This bar is the top layer of the grid that carries conical bottles in a laboratory rack. It crosses over four lower bars and is joined to each, then reaches the frame at both ends.

Datum: mid-span, at the height of the frame's centre line. All neighbours are 3.5 mm round steel wire at right angles to the bar.
- Lower bars: at ±34.6 and ±68.6 mm, centres 2.8 mm up. Our bar's centre line passes them at 5.6 mm.
- Frame rails: at ±103.25 mm, centres at 0, outer faces at ±105 mm. Our bar's centre line passes them at 2.8 mm.

Bottle cones press down at ±51.6 mm, with up to 9.5 N at each point. Keep the ends within the rails' outer faces and safe for gloves. Expect steam at 121 °C, freezing and disinfectant. Quantity: 8,000 a year.

The bar has to be level over the lower bars and 2.8 mm lower at the frame. Forcing a straight wire down in the welding jig would leave it sprung against its welds, so both ends are bent beforehand.

A slope of 5 degrees loses 2.8 mm in 32 mm, which puts each knee at 71.2 mm. The outer lower bar's face is at 70.4 mm, so the wire is still level where it is welded. A much gentler slope would already fall across that bar.

The wire is 3.5 mm C10C, which bends and welds easily, and is coated with the rack. With no help from the lower bars, bending reaches 9.5 × 51.6 / 4.21 = 116 MPa, far below yield. Round seats 0.7 mm deep mark the four crossings and two frame welds. The ends stop at the frame's outside, with a 45 degree slope on top and 0.5 mm rounded edges.

The part in CadQuery (millimetres):

```python
"""Upper wire. Level across the four lower wires, then down onto the frame."""

from math import radians, tan
import cadquery as cq

WIDTH = 210
WIRE = 3.5
BEND_R = 5.5  # centre line, all bends
LOWER_PAIR = 34  # pitch of the two lower wires under a bottle
UPPER_ANGLE = 5  # the ends turn down onto the frame; bent beforehand instead of in the welding jig
END_SLOPE = 45  # the cross wires' ends, dressed after welding
END_R = 0.5
SET_DOWN = 0.7  # at each lap and crossing: a fifth of the wire
HALF = (WIDTH - WIRE) / 2  # from the middle to a frame's centre line
CELL = HALF / 2  # from the middle to a bottle's axis
LAYER = WIRE - SET_DOWN  # between the centre lines of two welded wires
LOWER_XS = [x + s * LOWER_PAIR / 2 for x in (-CELL, CELL) for s in (-1, 1)]
REACH = WIDTH / 2  # cross wires end flush with the frame's outside
FALL = tan(radians(UPPER_ANGLE))
KNEE = HALF - LAYER / FALL
UPPER_LINE = [(x, 0, 2 * LAYER - (abs(x) - KNEE) * FALL) for x in (REACH, KNEE, -KNEE, -REACH)]

line = UPPER_LINE
crossings = LOWER_XS

path = cq.Wire.makePolygon(line).fillet(BEND_R)
wire = (
    cq.Workplane(cq.Plane(origin=line[0], xDir=(-FALL, 0, -1), normal=(-1, 0, FALL)))
    .circle(WIRE / 2)
    .sweep(path)
)

for end, side in ((line[0], 1), (line[-1], -1)):
    slope = cq.Plane(origin=end, xDir=(0, 1, 0), normal=(side * tan(radians(END_SLOPE)), 0, 1))
    wire = wire.cut(cq.Workplane(slope).rect(4 * WIRE, 4 * WIRE).extrude(2 * WIRE))
wire = wire.faces("%PLANE").edges().fillet(END_R)

laps = (
    cq.Workplane("XZ")
    .pushPoints([(-HALF, 0), (HALF, 0)] + [(x, LAYER) for x in crossings])
    .circle(WIRE / 2)
    .extrude(WIRE, both=True)
)

result = wire.cut(laps)
```
